The service deck of a forging manipulator rests on four hollow posts. Each post needs a closing piece at its head, to spread the load and hold the deck down.

Datum is the middle of the post's head along the rails, and the girder's centreline across them. The head ends in two upright 20 mm plates, 1,400 mm long, with their outer faces at −200 and +290 mm across. The walls between them flare outward with the head and end 60 mm below its top. The deck's underside is a flat 25 mm plate, which can be tapped M24 wherever you want screws. Fitters reach the joint only from below, beside the post.

The deck presses on a post with up to about 400 kN, and the screws only keep it in place. We build 24 posts a year.

Pressure is low here: 400 kN on the edges of the two upright plates, 56,000 mm², is 7 MPa. Access for the screws decides the shape.

The cap is a flat S355 plate, 1,560 × 600 × 30 mm, welded to the post. It stands 80 mm past the head at each end and 100 mm past it on the −200 side, and these margins take the screws. On the other side a 10 mm lip is left for the weld.

Six M24 screws go up from below: two along the wide margin, 50 mm from the post's face, and two at each end, 35 mm beyond the head. All their heads can be reached with a spanner. A screw 55 mm long passes the 30 mm cap and fills the deck's 25 mm of thread. The 25 mm holes are drilled after welding, when the plate has stopped moving.

The part in CadQuery (millimetres):

```python
"""Post cap."""

import cadquery as cq

CLEAR = {5: 5.5, 12: 13.5, 16: 17.5, 20: 22, 24: 25}  # clearance holes by thread
GIRDER_WIDTH = 600
CAP_T = 30
FLARE_HALF = 700
CAP_BOLTS = [(x, -250) for x in (-300, 300)] + [(x, y) for x in (-735, 735) for y in (-120, 200)]


result = (
    cq.Workplane("XY")
    .box(2 * FLARE_HALF + 160, GIRDER_WIDTH, CAP_T)
    .faces(">Z")
    .workplane(origin=(0, 0, 0))
    .pushPoints(CAP_BOLTS)
    .hole(CLEAR[24])
)
```
